- Passes a piston's pull to one swinging finger of an air gripper, so that the contact rolls as the finger turns.
- Runs on a hard ground pin, 2.47 mm in diameter.
- Works in a finger's open notch, 4.5 mm wide, in an arm 2.4 mm thick.
- A second roller and arm lie beside it on the same pin. Together they have a slot 5.1 mm wide.
- Load 41 N, with shocks of about 210 N; it shifts about 0.2 mm along the notch, 180 cycles a minute.
- Lithium grease, -10 to 60 °C.
- Needed: 8,000 a year.

The outside rolls in the notch, so it is the accurate face. It is ground to 4.47 mm, which leaves 0.03 mm in the 4.5 mm notch.

The bore can be looser, because the piston's pull takes up its play while the finger grips. At 2.6 mm it has 0.13 mm over the pin and can be reamed before hardening, with no internal grinding on such a small piece. The wall left is 0.93 mm.

Its length of 2.4 mm matches the arm, so nearly the whole arm thickness bears. Two rollers take 4.8 mm of the 5.1 mm slot and can't bind. All edges have 0.15 mm chamfers.

The rollers are turned from 16MnCr5 bar and case-hardened: a hard skin for line contact, over a core that takes the shocks.

CAD program (build123d, mm):

```python
"""Centre roller."""

from build123d import *

ARM_T = 2.4
NOTCH_W = 4.5
PLAY = 0.03  # of a ground running fit
ROLLER_EDGE = 0.15
ROLLER_PLAY = 0.1  # the rollers' bores are reamed before hardening
PIN_D = 2.5
STANDING = (Align.CENTER, Align.CENTER, Align.MIN)
d = NOTCH_W - PLAY
axle = PIN_D
length = ARM_T

with BuildPart() as ring:
    Cylinder(d / 2, length, align=STANDING)
    Hole((axle + ROLLER_PLAY) / 2)
    chamfer(ring.edges().filter_by(GeomType.CIRCLE), ROLLER_EDGE)

result = ring.part
```
